- Front half of a walking toy robot's torso; 100,000 a year, indoors.
- Datum: x from the middle, y = 0 at the seam (front negative), z from the floor; mm.
- Rear half: tubes for 2.3 x 8 screws end at y -10 (x ±23.2, z 152) and y 0 (x 0, z 81). Each end has a socket 4.2 across and 0.8 deep.
- Neck: upright, 13.2 across; 18 flange, top at z 161; a rubber ring round the neck, 14 across, at z 163.4.
- Shoulder hubs: 11 across at z 143.5; flanges, 13.2 across at the bearing face, end at x ±33.3 and pull outward with 35 N.
- Gearbox: 9.4 noses at z 98.5, x ±15.7 to ±19.2; motor cup's front at y -23.2, z 135.
- Legs enter from below: x ±19.4 to ±30.6, sweeping to y -16.4. Their hip bosses pass outside the waist, from x ±33.2.
- Lamp: 3 across, z 147, flange front y -26.
- Trim pegs, 2.4 across, at x/z: ±7.4/147, ±25.5/135, ±26/145, ±25/157.7, ±4.5/131.5, 0/111.6, ±8/92.4.
- Limits: arms from x ±37.4, head from z 165.

Everything that turns in this shell crosses the seam, so I part the torso there. Neck, hubs and gearbox noses then lie in half-bores that open toward the mould's pull, with flared mouths for assembly.

It is injection moulded in ABS with 1.6 mm walls, and gated under the crotch, out of sight. The bores are 13.6, 11.3 and 9.55 mm, which leaves 0.15 to 0.4 mm of play. The neck's rubber ring takes up its play, squeezed by 0.2 mm a side.

The wall is thickened to 3.6 mm at the shoulders. The 35 N pull bears there on half a ring of about 18 mm², or 1.9 MPa. The collar is 3.4 mm thick over the neck's flange.

A rib reaches back to the motor cup and keeps the gearbox seated. Bosses with pilot holes take the three screws from behind, so the front shows none.

The leg openings run from x = 18.8 to 31.1 and 17 mm forward. The waist's side wall stays whole outside them and covers the hip.

The model, in FreeCAD:

```python
"""Torso front."""

import FreeCAD as App
import Part
from FreeCAD import Vector
from math import atan2, copysign, cos, hypot, pi, radians, sin, tan


def paired(*half):
    """The corners of one half of an outline, then their mirror images."""
    return [*half, *((-u, *rest) for u, *rest in reversed(half) if u)]


def step(point, distance, angle):
    """The place that lies a distance from a point, at an angle from the first axis."""
    return point[0] + distance * cos(radians(angle)), point[1] + distance * sin(radians(angle))


XY = App.Placement()
XZ = App.Placement(Vector(0, 0, 0), App.Rotation(Vector(1, 0, 0), 90))  # its normal points to the front, along -y
WALL = 1.6
DRAFT, CORE_DRAFT = 1.5, 0.6
PEG_D = 2.4
PEG_PLAY = 0.1
PILOT_D = 1.8
BOSS_D = 5
SPIGOT_D = 4
SPIGOT_RISE = 0.8
FINE, COARSE = (0.5, 20, 0.04), (0.8, 25, 0.08)  # module, pressure angle and thinning of a tooth; the last stage is coarse, as it holds the legs upright at dead centre
MESH_PLAY = 0.05
PINION_TEETH, WHEEL_TEETH, DRIVE_TEETH, OUTPUT_TEETH = 10, 33, 8, 24
STAGE_GAP = FINE[0] * (PINION_TEETH + WHEEL_TEETH) / 2 + MESH_PLAY
OUTPUT_GAP = COARSE[0] * (DRIVE_TEETH + OUTPUT_TEETH) / 2 + MESH_PLAY
LOWER_CRANK = (0, 98.5)
CLUTCH = step(LOWER_CRANK, OUTPUT_GAP, 90)
SECOND_GEAR = step(CLUTCH, STAGE_GAP, 163)
FIRST_GEAR = step(SECOND_GEAR, STAGE_GAP, 109)
MOTOR = step(FIRST_GEAR, STAGE_GAP, 77)
MOTOR_D = 20.1
BOX_WALL = 1.4
BEARING_D = 9.4
CHEST = dict(x0=-36.4, x1=36.4, low=105, belt=139, top=163.4, under=70, crown=2.7, shoulder=7, end=0.985)
CHEST_DEPTH, CHEST_FULLNESS = 30, 3
ARCH = paired((10, 125, 20), (20, 122.5, 25), (28, 117.2, 20), (33.4, 111.5), (39, 128), (39, 175))
WAIST_Z, WAIST_HALF, WAIST_CORNER, WAIST_DEPTH = 102, 32.6, 19, 25
HIP_HALF = 17.6
PELVIS = paired((7.6, 76), (16, 86.6), (HIP_HALF, 94.5), (HIP_HALF, 105), (19.2, 113), (23.6, 121.5), (20, 134))
PELVIS_DEPTH, CROTCH_Z, CROTCH_SLOPE = 26.2, 87.6, 28
BELLY = paired((7.6, 107), (16.2, 125), (12, 131))
BELLY_DEPTH = 28.4
COLLAR_Z = 164.6
COLLAR_PLAN = [(20.8, 0), (20.3, 10.5), (10.4, 21.5), (-10.4, 21.5), (-20.3, 10.5), (-20.8, 0), (-20.3, -10), (-10.4, -17.5), (10.4, -17.5), (20.3, -10)]
LEG_GAP = (18.8, 31.1, 17)  # inner x, outer x and half depth of the openings for the legs in the waist's floor; its side wall stays whole, as a skirt over the hip
MOUTH = 0.5  # lead-in of the half-bores
SHOULDER_Z, SHOULDER_X, JOURNAL_D, HUB_X = 143.5, 37.1, 11, 33.4
TORSO_SCREWS = [(23.2, 152, 10), (-23.2, 152, 10), (0, 81, 0)]  # x, z, and how far the rear half's tube reaches past the seam
LENS_Z = 147
CHEST_LAMP_Y = 26
LENS_PEG_X = 7.4
BIB_PEG = (4.5, 131.5)
PANEL_PEGS = [(25.5, 135), (26, 145)]
LAMP_PEG = (25, 157.7)
BADGE_PEG = (0, 111.6)
BELT_PEGS = [(8, 92.4), (-8, 92.4)]
LAMP_D = 3
NECK_D = 13.2
NECK_LENGTH = 3.4
FLANGE_D = 18


def outline(corners, inset=0.0):
    """A closed wire through corners (u, v) or (u, v, radius), its sides moved in by inset."""
    points = [Vector(c[0], c[1], 0) for c in corners]
    hand = copysign(1, sum(a.cross(b).z for a, b in zip(points, points[1:] + points[:1])))
    turns = []
    for k, corner in enumerate(corners):
        into = (points[k] - points[k - 1]).normalize()
        out = (points[(k + 1) % len(points)] - points[k]).normalize()
        turn = atan2(into.cross(out).z, into.dot(out))
        inward = Vector(-into.y - out.y, into.x + out.x, 0).normalize() * hand
        point = points[k] + inward * (inset / cos(turn / 2))
        if len(corner) < 3 or not corner[2]:
            turns.append((point, None, point))
            continue
        convex = copysign(1, turn * hand)
        radius = max(corner[2] - inset * convex, 0.2)
        reach = radius * tan(abs(turn) / 2)
        middle = point + inward * (convex * radius * (1 / cos(turn / 2) - 1))
        turns.append((point - into * reach, middle, point + out * reach))
    edges = []
    for (start, middle, end), (following, _, _) in zip(turns, turns[1:] + turns[:1]):
        if middle is not None:
            edges.append(Part.Arc(start, middle, end).toShape())
        if (following - end).Length > 1e-6:
            edges.append(Part.LineSegment(end, following).toShape())
    return Part.Wire(edges)


def oblong(u0, u1, v0, v1, radius=0):
    return [(u0, v0, radius), (u1, v0, radius), (u1, v1, radius), (u0, v1, radius)]


def stepped(plane, corners, *levels):
    """A solid through an outline at levels (height, inset) over a plane."""
    wires = [outline(corners, inset).translated(Vector(0, 0, height)) for height, inset in levels]
    return Part.makeLoft(wires, True, True).transformed(plane.toMatrix())


def pad(plane, corners, start, end, grow=0.0, draft=DRAFT, bevel=0.0, parting=None):
    """An outline extruded from start to end. It has its size at the parting (or the start) and narrows toward the end, where its edge may be bevelled."""
    way = copysign(1, end - start)
    level = lambda height, more=0: (height, way * (height - (start if parting is None else parting)) * tan(radians(draft)) - grow + more)
    return stepped(plane, corners, level(start), *([level(end - way * bevel)] if bevel else []), level(end, bevel))


def spun(plane, profile, arc=360):
    """A profile (radius, height) revolved about the plane's normal, from its x axis on."""
    points = [Vector(radius, 0, height) for radius, height in profile]
    face = Part.Face(Part.makePolygon([*points, points[0]]))
    return face.revolve(Vector(0, 0, 0), Vector(0, 0, 1), arc).transformed(plane.toMatrix())


def post(plane, d, start, end, draft=CORE_DRAFT, lead=0.0):
    """A round post or hole, d across at the start and narrowing by the draft; lead flares its start, or chamfers it if negative."""
    way, radius = copysign(1, end - start), d / 2
    mouth = [(radius + lead, start), (radius, start + way * abs(lead))] if lead else [(radius, start)]
    return spun(plane, [(0, start), *mouth, (radius - abs(end - start) * tan(radians(draft)), end), (0, end)])


def at(plane, point, height=0.0, flip=False):
    """The plane moved to a point of its own, and perhaps turned over."""
    return plane * App.Placement(Vector(point[0], point[1], height), App.Rotation(Vector(1, 0, 0), 180 if flip else 0))


def beyond(point, normal):
    """All that lies past a point in the direction of a normal."""
    box = Part.makeBox(400, 400, 200, Vector(-200, -200, 0))
    return box.transformed(App.Placement(point, App.Rotation(Vector(0, 0, 1), normal)).toMatrix())


def running(lengths):
    """The running total of some lengths, from 0 on."""
    run = [0.0]
    for length in lengths:
        run.append(run[-1] + length)
    return run


def spline(points, first, last):
    """A smooth cubic edge through points one unit of parameter apart, with the given derivatives at its ends."""
    count = len(points)
    slopes = [first, *(Vector(0, 0, 0) for _ in points[1:-1]), last]
    for _ in range(40):
        for k in range(1, count - 1):
            slopes[k] = ((points[k + 1] - points[k - 1]) * 3 - slopes[k - 1] - slopes[k + 1]) * 0.25
    inner = [(points[k] + slopes[k] / 3) * 2 - points[k + 1] + slopes[k + 1] / 3 for k in range(1, count - 1)]
    poles = [points[0], points[0] + first / 3, *inner, points[-1] - last / 3, points[-1]]
    curve = Part.BSplineCurve()
    curve.buildFromPolesMultsKnots(poles, [4, *[1] * (count - 2), 4], [float(k) for k in range(count)], False, 3)
    return curve.toShape()


def bulge(z, x0, x1, depth, fullness, past):
    """Half a superellipse across x, leaning in from the parting by the draft."""
    middle, half, lean = (x0 + x1) / 2, (x1 - x0) / 2, tan(radians(DRAFT))
    point = lambda x, out: Vector(x, -out, z - out * lean)
    turns = [k * pi / 400 for k in range(401)]
    rises = [0, *(depth * sin(t) ** (2 / fullness) for t in turns[1:-1]), 0]
    fine = [point(middle + (half - lean * rise) * copysign(abs(cos(t)) ** (2 / fullness), cos(t)), rise) for t, rise in zip(turns, rises)]
    run = running((b - a).Length for a, b in zip(fine, fine[1:]))
    points = [fine[0]]
    for k in range(1, 14):
        s = run[-1] * k / 14
        i = sum(r <= s for r in run) - 1
        points.append(fine[i] + (fine[i + 1] - fine[i]) * ((s - run[i]) / (run[i + 1] - run[i])))
    points.append(fine[-1])
    ways = [Vector(-lean, -way, -lean * way).normalize() * (run[-1] / 14) for way in (1, -1)]
    back = [fine[-1], *([point(x0 - past * lean, -past), point(x1 + past * lean, -past)] if past else []), fine[0]]
    return Part.Wire([spline(points, *ways), *(Part.LineSegment(a, b).toShape() for a, b in zip(back, back[1:]))])


def barrel(depth, fullness, grow, x0, x1, low, belt, top, under, crown, shoulder, end):
    """Half an upright barrel with a domed top, lofted through its sections; one that is grown or shrunk runs past the parting."""
    def row(z):
        t = (z - belt) / (top - belt + grow) if z > belt else (belt - z) / under
        full = lambda power: (1 - t ** power) ** (1 / power)
        return z, ((x1 - x0) / 2 + grow) * full(shoulder if z > belt else 3), (depth + grow) * full(crown if z > belt else 3)
    last = belt + end * (top - belt + grow)
    fine = [row(low + (last - low) * sin(k * pi / 1200)) for k in range(601)]
    run = running(hypot(b[0] - a[0], b[2] - a[2]) for a, b in zip(fine, fine[1:]))
    rows = [fine[min(sum(r <= run[-1] * k / 15 - 1e-9 for r in run), 600)] for k in range(16)]
    middle = (x0 + x1) / 2
    wires = [bulge(z, middle - half, middle + half, deep, fullness, 1 if grow else 0) for z, half, deep in rows]
    return Part.makeLoft(wires, True, False, False, 8)


def boss(plane, length):
    return post(plane, BOSS_D, 0, -length, -CORE_DRAFT)


def spigot(plane, root=0.5):
    return post(plane, SPIGOT_D, SPIGOT_RISE, -root, -CORE_DRAFT, -0.2)


def pilot(plane, depth, top=SPIGOT_RISE, d=PILOT_D):
    return post(plane, d + 0.04, top, -depth, CORE_DRAFT, 0.2)


def peg_hole(plane, inside, outside):
    return post(plane, PEG_D + PEG_PLAY / 2, inside, outside, -CORE_DRAFT)


def chest(grow=0.0):
    return barrel(CHEST_DEPTH, CHEST_FULLNESS, grow, **CHEST)


def collar(grow):
    return stepped(XY, [(x, -y) for x, y in COLLAR_PLAN], (152, -2.6 - grow), (COLLAR_Z + 1, 0.2 - grow))


def crotch(grow):
    slope = Vector(0, -cos(radians(CROTCH_SLOPE)), -sin(radians(CROTCH_SLOPE)))
    return beyond(Vector(0, -PELVIS_DEPTH, CROTCH_Z) + slope * grow, slope)


def torso_body(grow=0.0):
    """The outside of a torso half, or with a negative grow the room in it."""
    start, deep, lean = (-1 if grow else 0), WAIST_DEPTH, tan(radians(DRAFT))
    plan = App.Placement(Vector(0, 0, 0), App.Rotation(Vector(0, 0, 1), 180))
    waist = paired((WAIST_HALF + 5 * lean, -5), (WAIST_HALF - WAIST_CORNER * lean, WAIST_CORNER, 6), (23, deep - 0.6, 12), (0, deep, 200))
    body = chest(grow).common(pad(XZ, ARCH, -2, 35, grow, parting=0))
    body = body.fuse(pad(plan, waist, WAIST_Z - 1, 134, grow, draft=0).cut(beyond(Vector(0, 0, WAIST_Z - grow), Vector(0, -lean, -1))))
    pelvis = pad(XZ, PELVIS, start, PELVIS_DEPTH + grow, grow, bevel=0.6, parting=0)
    body = body.fuse(pelvis.cut(crotch(grow)))
    body = body.fuse(stepped(XZ, BELLY, (PELVIS_DEPTH - 0.3 + grow, -3.4 - grow / 2), (BELLY_DEPTH + grow, -grow / 2)))
    body = body.fuse(collar(grow).cut(beyond(Vector(0, 0, COLLAR_Z + grow), Vector(0, -lean, 1))))
    return body.cut(beyond(Vector(0, -start, 0), Vector(0, 1, 0)))


def torso_joints():
    return [at(XZ, (x, z), reach, flip=True) for x, z, reach in TORSO_SCREWS]


def torso_pads():
    """Thick places in the wall for the neck's flange, the shoulder hubs and the gearbox, and a tie under the lowest screw."""
    seats = [oblong(-FLANGE_D / 2, FLANGE_D / 2, COLLAR_Z - NECK_LENGTH, 170), *(oblong(hand * (HUB_X + 0.1), hand * 40, SHOULDER_Z - 7.5, SHOULDER_Z + 7.5) for hand in (1, -1))]
    ribs = [oblong(hand * (LEG_GAP[0] - WALL), hand * (LEG_GAP[0] + 0.2), WAIST_Z + 1, WAIST_Z + 3.2) for hand in (1, -1)]
    tie = oblong(-2, 2, PELVIS[0][1], TORSO_SCREWS[2][1])
    return [pad(XZ, seat, -2, 30, draft=-CORE_DRAFT, parting=0) for seat in (*seats, *ribs, tie)]


def torso_bearings(shell):
    """Half-bores for the neck, the shoulder hubs and the gearbox, each with a flared mouth, and the openings for the legs."""
    across = lambda z, hand: App.Placement(Vector(0, 0, z), App.Rotation(Vector(1, 0, hand), 180))
    mouth = lambda *sides: pad(XZ, oblong(*sides), -0.2, 1.4, MOUTH, 30, parting=0)
    rim, root = JOURNAL_D / 2 + 2.5, HUB_X + 2
    neck = NECK_D / 2 + 0.2
    shell = shell.cut([post(at(XY, (0, 0), COLLAR_Z), 2 * neck, -NECK_LENGTH - 1, 1, 0), mouth(-neck, neck, COLLAR_Z - NECK_LENGTH - 1, COLLAR_Z + 1)])
    for hand in (1, -1):
        shell = shell.fuse(spun(across(SHOULDER_Z, hand), [(0, root), (rim, root), (rim, SHOULDER_X - 0.05), (0, SHOULDER_X + 0.1)], arc=180))
        for z, d, x0, x1 in ((SHOULDER_Z, JOURNAL_D + 0.3, 30, 40), (LOWER_CRANK[1], BEARING_D + 0.15, 12, 20)):
            shell = shell.cut([post(across(z, hand), d, x0, x1, 0), mouth(hand * x0, hand * x1, z - d / 2, z + d / 2)])
        shell = shell.cut(pad(XZ, oblong(hand * LEG_GAP[0], hand * LEG_GAP[1], 95, 114), -1, LEG_GAP[2], draft=1, bevel=0.6, parting=0))
    return shell


joints, lamp = torso_joints(), at(XZ, (0, LENS_Z))
stop = MOTOR_D / 2 + BOX_WALL + 0.3 - MOTOR[0]
room = torso_body(-WALL).cut([*torso_pads(), *(boss(joint, 30) for joint in joints), post(lamp, 5.6, CHEST_LAMP_Y, 32, -1),
                              pad(XZ, oblong(-8.6, -7.4, MOTOR[1] - 5, MOTOR[1] + 5), stop, 32, draft=-1)])  # lamp socket and gearbox rib
shell = torso_body().cut(room)
shell = torso_bearings(shell)
shell = shell.fuse([spigot(joint) for joint in joints])
shell = shell.cut([*(pilot(joint, 10) for joint in joints), post(lamp, LAMP_D + 0.05, CHEST_LAMP_Y, 33, -CORE_DRAFT)])
pegs = [(LENS_PEG_X, LENS_Z), *PANEL_PEGS, LAMP_PEG, BIB_PEG]
shell = shell.cut([peg_hole(at(XZ, (hand * x, z)), 6, 33) for x, z in pegs for hand in (1, -1)])
shell = shell.cut([peg_hole(at(XZ, place), 22, 33) for place in (BADGE_PEG, *BELT_PEGS)])
shell = shell.cut(pad(XZ, oblong(-4.6, 4.6, 83, 84.6, 0.6), 27, 20, draft=2).common(crotch(-0.7)))  # slot in the crotch plate

result = shell.removeSplitter()
Part.show(result)
```
